A drone's 13.5 kg battery slides in from above between two frame beams and is carried at its sides. Design the carrier, to serve on either side; 200 a year.

Datum: beam's top face, midway between two M4 threads at y = ±12. The battery is toward −x.

- Beam: inner face at x = −12, 60 mm high.
- Battery: side face at x = −35. A vertical rib, 20 mm wide and 9 mm deep, stands out from it toward the beam. The rib's lower end must rest at z = −90.
- The battery must find its way in by hand, without looking.
- A hard landing at 3 g puts 200 N on each carrier.
- An 8 mm cable passes along y at x = −20, z = −107 and must be kept from the battery.
- A cover's foot stands on top, under one of the screws.
- Wet surroundings.

The rib needs a vertical channel with a floor, hung from the beam's top. I make the channel 20.6 mm wide and 8.5 mm deep. The guide's face stands 1 mm off the battery, so the rib enters by 8 mm and keeps 0.5 mm of play. At the top the channel flares to 28 mm, which catches the rib along the beam. Across the beam, square top edges give no lead-in: the battery's bottom must enter with 1 mm a side, and a battery that leans over by that 1 mm sets its rib 0.5 mm onto the edge of the channel's back. So the top edges of the guide's face and of the channel's back have a bevel, 4 mm wide and 8 mm high. The bottom then enters with 5 mm a side, and the rib slides off the bevel into the channel.

Its floor is at z = −90 and 10 mm thick. The 200 N landing load on about 160 mm² of rib presses it to 1.3 MPa.

A 5 mm flange lies on the beam and takes both screws and the cover's foot. The back stands 0.3 mm off the beam's inner face and leans on it under load, so the screws do not resist the tilt alone.

Sintered PA12 allows pockets in the back, which leave a 3 mm rib between them, and a snap clip below: an 8.2 mm bore with a 6.4 mm mouth for the cable. The shape is symmetrical about its middle, so it fits either side.

The part in FreeCAD (millimetres):

```python
"""Battery guide. Hangs on a beam's top flange; a rib of the battery slides down it onto a stop."""

import FreeCAD as App
import Part
from FreeCAD import Vector

FRAME_Z = 520
BEAM_X = 175
BEAM_H = 60
BEAM_W = 25
FLANGE_X = BEAM_X - 13
FRAME_TOP = FRAME_Z + BEAM_H / 2
BATTERY_X = 127
CRADLE_BOLT = 12
CRADLE_Z = 450
LEAD_CLIP = (142, 443)
CLEAR = {3: 3.4, 4: 4.5, 5: 5.5, 6: 6.6, 8: 9}
Y = Vector(0, 1, 0)
Z = Vector(0, 0, 1)
SIDES = (1, -1)


def prism(points, way):
    return Part.Face(Part.makePolygon(points + points[:1])).extrude(way)


def along_x(points, x0, x1):
    """Extrude an outline of (y, z) points from x0 to x1."""
    return prism([Vector(x0, y, z) for y, z in points], Vector(x1 - x0, 0, 0))


def along_y(points, y0, y1):
    """Extrude an outline of (x, z) points from y0 to y1."""
    return prism([Vector(x, y0, z) for x, z in points], Vector(0, y1 - y0, 0))


face, back, stop = BATTERY_X + 1 - FLANGE_X, BEAM_X - BEAM_W - 0.3 - FLANGE_X, CRADLE_Z + 10 - FRAME_TOP
part = along_y([(face, stop - 10), (face + 12, stop - 10), (back, -BEAM_H - 2), (back, 0), (11, 0), (11, 5), (face + 4, 5), (face, -3)], -20, 20)

# the channel; its back is bevelled at the top like the guide's face, to lead the battery in
channel = along_x([(10.3, stop), (10.3, -3), (14, 5), (-14, 5), (-10.3, -3), (-10.3, stop)], face, face + 12.5)
channel = channel.common(along_y([(face, stop), (face + 8.5, stop), (face + 8.5, -3), (face + 12.5, 5), (face, 5)], -20, 20))
part = part.cut(channel)

for s in SIDES:
    pocket = Part.makeBox(back - face - 12, 15.5, BEAM_H - 10, Vector(face + 12, min(s * 1.5, s * 17), -BEAM_H + 4))
    pocket = pocket.makeFillet(3, [e for e in pocket.Edges if e.BoundBox.XLength > 1])
    part = part.cut(pocket)
    part = part.cut(Part.makeCylinder(CLEAR[4] / 2, 5, Vector(0, s * CRADLE_BOLT, 0), Z))

x, z = LEAD_CLIP[0] - FLANGE_X, LEAD_CLIP[1] - FRAME_TOP  # a clip under its foot keeps the pump's lead out of the battery's way
clip = along_y([(x - 6.5, stop - 9), (x - 6.5, z - 6.5), (x + 6.5, z - 6.5), (x + 6.5, z + 6.5), (x - 3, stop - 4)], -6, 6)
clip = clip.makeFillet(5, [e for e in clip.Edges if e.BoundBox.YLength > 1 and e.CenterOfMass.z < z - 6])
part = part.fuse(clip).removeSplitter()
part = part.cut(Part.makeCylinder(8.2 / 2, 12, Vector(x, -6, z), Y))
part = part.cut(Part.makeBox(6.4, 12, 7, Vector(x - 3.2, -6, z - 7)))

result = part.removeSplitter()
Part.show(result)
```
